A die-cast aluminium cover has an outlet passage that is too wide for the small pipe leaving it. We want a plug that closes the passage and carries the pipe. The hole is 12.7 mm in diameter and 5 mm deep, with a shoulder at its floor and a passage of about 11 mm beyond. The pipe is a 4 mm stainless tube on the same axis, and it goes right through.

Air is drawn out through the pipe, at up to 70 kPa below the outside pressure. Both joints must stay tight from a cold start to 90 °C, and when someone pulls a rubber hose off the pipe. The outer face should end level with the cover. Quantity: 20,000 a year.

The cover is aluminium, so the plug is aluminium 6061-T6: it grows with its hole and the fit stays tight when hot. It is turned from bar, drilled, reamed and parted in one chucking, which keeps the bore true to the outside.

Both joints are press fits, with no thread or sealant. The outside is 12.75 mm, 0.05 mm over its hole, and the bore is 3.94 mm, 0.06 mm under the tube. A length of 5 mm fills the hole down to its shoulder, and the vacuum, at most 0.07 × 127 = 9 N, pulls the plug against it.

A 0.6 mm chamfer leads the inner end into the hole. The 0.3 mm chamfer at the outer end leaves a small groove, into which the cover's edge can be staked.

The part in CadQuery (millimetres):

```python
"""Port plug."""

import cadquery as cq

PLUG_D = 12.7
TUBE_D = 4
PLUG_L = 5
PLUG_OUTSIDE, PLUG_BORE = PLUG_D + 0.05, TUBE_D - 0.06  # press fits
LEAD_IN = 0.6
CHAMFER = 0.3

plug = (
    cq.Workplane("XY")
    .circle(PLUG_OUTSIDE / 2)
    .extrude(PLUG_L)
    .faces("<Z")
    .edges()
    .chamfer(LEAD_IN)
    .faces(">Z")
    .edges()
    .chamfer(CHAMFER)
    .faces(">Z")
    .workplane(centerOption="CenterOfBoundBox")
    .hole(PLUG_BORE)
)

result = plug
```
